We need the moving front bumper of a 12.5 kg robotic mower; 30,000 a year, outdoors. It must meet obstacles before the front tyres do, slide back 18 mm, and stop there under a 100 N push at its middle.

Datum: x = 0 on the centreline, y = 0 at the front faces of the two chassis guides, z = 0 on the ground, in mm.

- Guides: at x = ±84, 17 wide, from z = 100 upward. In each slides a 6 mm steel pin at z = 108, its knurled front end at y = 48. The slots are 8.4 wide and 37 long, so the bumper can swing.
- Springs: round the pins, 10 outside diameter, front ends at y = 32; 12 to 40 N together.
- Sensor magnet: 6 x 3, at x = 0, z = 128, rear face at y = -3.4.
- Tyres: foremost point y = -42, outer faces x = ±207.
- The shell's lower edge, z = 141 at the nose, rising to 143 at y = -11, must pass over it.

A blow anywhere across the front must move the whole bar, so it is one stiff shell: ASA, injection moulded, 2.5 mm thick and open behind so that it draws forward.

The front is flat to x = ±79, then wings run back to x = ±208, 1 mm past the tyres' outer faces. Wings to x = ±205 would leave the outermost 2 mm of each tyre uncovered, and a post that catches only that strip would meet the tyre before the bar. The wings end at y = -15, 27 mm ahead of the treads. Struck at one end, the bar swings by up to 2.4 / 37, or 3.7 degrees, and a wing's end moves at most 18 + 124 x tan 3.7° = 26 mm. That is close, but it clears.

The top edge stays about 2 mm under the shell's, so the bumper slides in below it.

Bosses of 11.4 mm take the pins. The last 10 mm of each seat is 5.9 mm wide and grips the knurl. The springs push on the bosses' ends. Above each, a fin ends at y = 18 and meets the guide after exactly 18 mm, so the stop force bypasses the springs. Webs tie both bosses and the magnet's tube to the front wall.

CAD program (CadQuery, mm):

```python
"""Bumper. x and z are the brief's; the brief's y = 0, the guides' front faces, is y = 277 here."""

import math
import cadquery as cq

WALL = 3.0
THIN = 2.5
CORE_DRAFT = math.tan(math.radians(0.6))
SIDES = (1, -1)
HULL_Z, HULL_LEAN, HULL_RADIUS = 220, 1.5, 12
HULL_NOSE = [(198, 200), (198, 246), (81, 321)]
BUMPER_END, WING_RIB_END = 262, 25  # the wings' rear edge, and how far short their ribs end: both clear the treads when the bumper swings
BUMPER_HALF = [(209, BUMPER_END, 0), (208, 266, 8), (88, 341, 30)]  # the wings reach past the tyres' outer faces, at x = 207
BUMPER_SIDE = [(240, 76), (345, 80), (345, 138), (240, 142)]
BUMP, GUIDE_X, GUIDE_Z, GUIDE_Y = 18, 84, 108, (240, 277, 309)  # travel, guide pins, the ends of their guides and their bosses
GUIDE_LENGTH = 85
GUIDE_KNURL = 10
BUMPER_MAGNET = (0, 273.6, 128)


def whole(half):
    """The symmetric outline of which this is the right half."""
    return half + [(-u, v) for u, v in reversed(half)]


def moved_in(corners, inset):
    """The outline with its edges moved inward."""
    count = len(corners)
    points = [cq.Vector(*c) for c in corners]
    ways = [(points[(k + 1) % count] - points[k]).normalized() for k in range(count)]
    out = []
    for k, point in enumerate(points):
        a, b = ways[k - 1], ways[k]
        point = point + (b - a) * (inset / a.cross(b).z)
        out.append((point.x, point.y))
    return out


def prism(corners, z0, z1):
    return cq.Workplane("XY", origin=(0, 0, z0)).polyline(corners).close().extrude(z1 - z0)


def web(base, u0, u1, v0, v1, depth, root, tip):
    """A drafted web: its outline is moved inward by root at the base and by tip at its full depth."""
    return (
        base.center((u0 + u1) / 2, (v0 + v1) / 2)
        .rect(u1 - u0 - 2 * root, v1 - v0 - 2 * root)
        .extrude(depth, taper=math.degrees(math.atan((tip - root) / depth)))
    )


def turned(profile, at):
    """A body of revolution from points (radius, height), pointing ahead from a point."""
    return cq.Workplane("XY", origin=at).polyline(profile).close().revolve(360, (0, 0, 0), (0, 1, 0))


def rod(diameter, length, at):
    """A drafted boss, which widens toward its far end."""
    return turned([(0, 0), (diameter / 2, 0), (diameter / 2 + CORE_DRAFT * length, length), (0, length)], at)


def bumper_body(inset=0):
    rear, end, corner = BUMPER_HALF
    plan = (
        prism(moved_in(whole([(rear[0] + 2, 220), end[:2], corner[:2]]), inset), 40, 160)
        .edges("|Z").edges(">>Y[1]").fillet(end[2] - inset)
        .edges("|Z and >Y").fillet(corner[2] - inset)
    )
    side = cq.Workplane("YZ").polyline(moved_in(BUMPER_SIDE, inset)).close().extrude(220, both=True)
    return plan.intersect(side)


def bumper_clearances():
    """The upper flange ends under the nose's hem, and slides in below it; the lower one is deep, and stiffens the bumper."""
    flare = (HULL_Z - 125) * math.tan(math.radians(HULL_LEAN))
    nose = moved_in(whole(HULL_NOSE), -flare)
    sketch = cq.Sketch().polygon(nose + nose[:1]).vertices(">Y").fillet(HULL_RADIUS + flare)
    upper = cq.Workplane("XY", origin=(0, 0, 125)).placeSketch(sketch).extrude(25, taper=HULL_LEAN)
    lower = prism(whole([(170, 200), (169, 250), (77, 312)]), 50, 125).edges("|Z and >Y").fillet(20)
    return upper, lower


seat, core = GUIDE_Y[0] + GUIDE_LENGTH - GUIDE_Y[2], BUMPER_HALF[2][1] - WALL - GUIDE_Y[2]  # depths: the guide pins are pressed home to the first
bosses = [(side * GUIDE_X, GUIDE_Y[2], GUIDE_Z) for side in SIDES]
face, stop = BUMPER_HALF[2][1] - THIN, GUIDE_Y[1] + BUMP

bumper = (
    bumper_body()
    .cut(cq.Workplane("XY", origin=(0, BUMPER_END - 50, GUIDE_Z)).box(500, 100, 200))
    .edges()
    .filter(lambda e: e.BoundingBox().zlen < 5 and e.BoundingBox().ymax > BUMPER_END + 1)
    .fillet(4)
    .cut(bumper_body(THIN))
)
for clearance in bumper_clearances():
    bumper = bumper.cut(clearance)

# webs; the fin over each spring ends the travel on the guide
front = cq.Workplane("XZ", origin=(0, 345, 0))
webs = [
    web(front, x - 1, x + 1, 70, top, 32, -0.2, 0.15)
    for x, top in ((GUIDE_X, GUIDE_Z), (-GUIDE_X, GUIDE_Z), (0, BUMPER_MAGNET[2]))
]
webs.append(web(front, -GUIDE_X, GUIDE_X, GUIDE_Z - 1, GUIDE_Z + 1, 32, -0.2, 0.15))
webs += [web(front, x - 0.9, x + 0.9, z + 5.8, z + 22, 345 - stop, -0.5, 0) for x, _, z in bosses]

end, corner = (cq.Vector(x, y, GUIDE_Z) for x, y, _ in BUMPER_HALF[1:])
along = end - corner
wing = cq.Workplane(cq.Plane(origin=corner, xDir=along, normal=cq.Vector(along.y, -along.x, 0)))
rib = web(wing, 0, along.Length - WING_RIB_END, -1, 1, 20, -0.1, 0.2)

inside = bumper_body(THIN / 2)
for solid in (*webs, rib, rib.mirror("YZ", (0, 0, 0)), *(rod(11.4, 40, at) for at in bosses)):
    bumper = bumper.union(solid.intersect(inside))

for at in bosses:
    bumper = bumper.cut(turned(
        [(0, -1), (3.5, -1), (3.5, 0), (3.2, 0.6), (3.1, seat - GUIDE_KNURL - 1), (2.95, seat - GUIDE_KNURL),
         (2.95, seat), (2.6, seat), (2.45, core), (0, core)], at))

bumper = bumper.union(rod(9.4, face + 0.5 - BUMPER_MAGNET[1], BUMPER_MAGNET))
bumper = bumper.cut(turned(
    [(0, -1), (3.07, -1), (3.03, 3), (2.75, 3), (2.1, face - BUMPER_MAGNET[1]), (0, face - BUMPER_MAGNET[1])], BUMPER_MAGNET))

result = bumper
```
